When the user lowers the lever on our thermal cycler's lid, a stainless steel tongue slides forward under a fixed strike. You are designing that strike.

It stands on two steel posts with M4 studs 4.5 mm long, at x ±47, y -10. Post tops are z 0; y 0 is 0.5 mm behind the open rear mouth of a plastic hood over the strike. Inside, the hood has its roof at z 4.7, is 107 mm wide there, and has its front wall at y -14.8 at z 4.5.

The tongue is 72 mm wide and 2 mm thick. Its tip travels from y 2 to y -7.3. With the lid seated its top face is at z -0.2, but the lid may still be 2.5 mm high when the tongue starts, and must be drawn down. If the lid is higher than that, the tongue must be blocked and never pass over the strike.

Upward load is 135 N. It runs without grease and is wiped with ethanol. Yearly need: 3,000.

The strike has to pull the lid down, hold it, and refuse a lid that is too high. One constant section does all three, so it is sawn from profiled bar in 104 mm lengths, then drilled and tapped M4 for the posts.

The rear 6 mm of the underside is a ramp rising 2.5 mm, about 23°, which catches the raised tongue and draws it down. In front of it the underside is flat. The closed tongue overlaps this flat by 1.3 mm, so the load no longer pushes it back: 135 N over 72 x 1.3 mm is 1.4 MPa.

Above the ramp stands a 2 mm upright face. The section is 4.5 mm high and leaves only 0.2 mm under the hood's roof, so a tongue that comes in too high meets this face.

C360 brass slides on stainless steel without grease and taps cleanly. Between the posts, 67.5 N x 29 mm = 2.0 N m. Counting only the 8.5 mm flat part, that is 68 MPa.

The model, in build123d:

```python
"""Strike."""

from math import radians, tan
from build123d import *

ADD = Mode.ADD
CUT = Mode.SUBTRACT
SIDES = (1, -1)


def pairs(x, *ys):
    """Places on both sides of the middle plane."""
    return [(s * x, y) for y in ys for s in SIDES]


def slope(degrees):
    return tan(radians(degrees))


STRIKE_L = 104
STRIKE_POSTS = pairs(47, -10)
STRIKE = [(-14.5, 0), (-6, 0), (0, 2.5), (0, 4.5), (-14.5, 4.5)]  # its ramp draws the lid down; it fills the hood


def outline(points):
    """A polygon; a third number rounds that corner."""
    with BuildSketch() as s:
        Polygon(*[p[:2] for p in points], align=None)
        for u, v, r in (p for p in points if len(p) == 3):
            fillet(s.vertices().sort_by_distance((u, v, 0))[0], r)
    return s.sketch


def across(axis, at):
    return {"X": Plane.YZ.offset(at), "Y": Plane.XZ.offset(-at), "Z": Plane.XY.offset(at)}[axis]


def prism(axis, start, end, shape, mode=ADD):
    """A sketch or list of corners, extruded along an axis."""
    face = across(axis, start) * (outline(shape) if isinstance(shape, list) else shape)
    return extrude(face, end - start, dir=getattr(Axis, axis).direction, mode=mode)


def turned(profile, places=((0, 0),), mode=ADD, axis="Z"):
    """A profile of radii and heights, revolved at each place."""
    way = -1 if axis == "Y" else 1
    solid = revolve(Plane.XZ * outline([(r, way * z, *rest) for r, z, *rest in profile]), Axis.Z, mode=Mode.PRIVATE)
    add([across(axis, 0) * Pos(u, v) * solid for u, v in places], mode=mode)


def pins(d, z0, z1, places=((0, 0),), draft=0, mode=ADD, axis="Z"):
    turned([(0, z0), (d / 2, z0), (d / 2 - abs(z1 - z0) * slope(draft), z1), (0, z1)], places, mode, axis)


def holes(d, z0, z1, places=((0, 0),), draft=0, axis="Z"):
    pins(d, z0, z1, places, draft, CUT, axis)


with BuildPart() as p:
    prism("X", -STRIKE_L / 2, STRIKE_L / 2, STRIKE)
    holes(4, 0, 5, STRIKE_POSTS)

result = p.part
```
